Design the adapter between a cart's leg and its swivel castor; 4,000 are needed a year. The leg's underside is 45 mm wide, with one slot for M8 nuts along its middle. Taking the swivel axis as the datum, on that middle line, the castor's top plate is 100 mm across the leg and 85 mm along it, with four M8 holes 80 mm apart across and 60 mm along. It must lie flat. Smaller castors may be fitted later, with M6 holes in two rows 56 mm apart, at a pitch of 28 mm along the leg. When the cart is about to tip, each of two castors carries 450 N, up to 38 mm to the side of the swivel axis.

The castor is wider than the leg, so the part is a plate that overhangs on both sides: 100 × 110 mm, laser cut from 8 mm 5052-H32.

Two screws on the centre line, 60 mm apart, go into the slot. The castor covers them, so they are countersunk. The 4.5 mm deep countersink leaves 3.5 mm of straight hole, which is what asks for 8 mm of plate. The castor's four Ø9 holes lie 40 mm from the middle, where a 14 mm screw head clears the leg by 10.5 mm.

The load lies 15.5 mm outside the leg's edge. It bends the plate there with 450 × 15.5 = 7 N m, or 6 MPa over the 110 mm width, and pulls the two slot screws with about 310 N together. Eight Ø6.6 holes in two rows of four take the smaller castors.

CAD program (CadQuery, mm):

```python
"""Castor plate, drawn upside down: the leg lies against z = 0, the castor on the countersunk face. The swivel axis is z; x runs across the leg."""

import cadquery as cq

THICK_PLATE = 8
CASTOR_HOLES = (80, 60)
CASTOR_PLATE = (100, 110)
SPARE_HOLE, SPARE_PITCH = 6.6, (56, 28)  # two rows of four, for smaller castors

CASTOR_SCREWS = [(0, -30), (0, 30)]

x, y = CASTOR_PLATE
result = (
    cq.Workplane("XY")
    .box(x, y, THICK_PLATE, centered=(True, True, False))
    .edges("|Z")
    .fillet(5)
    .faces(">Z")
    .workplane(origin=(0, 0, 0))
    .rarray(*CASTOR_HOLES, 2, 2)
    .hole(2 * 4.5)
    .pushPoints(CASTOR_SCREWS)
    .cskHole(2 * 4.5, 2 * 9, 90)
    .rarray(*SPARE_PITCH, 2, 4)
    .hole(SPARE_HOLE)
)
```
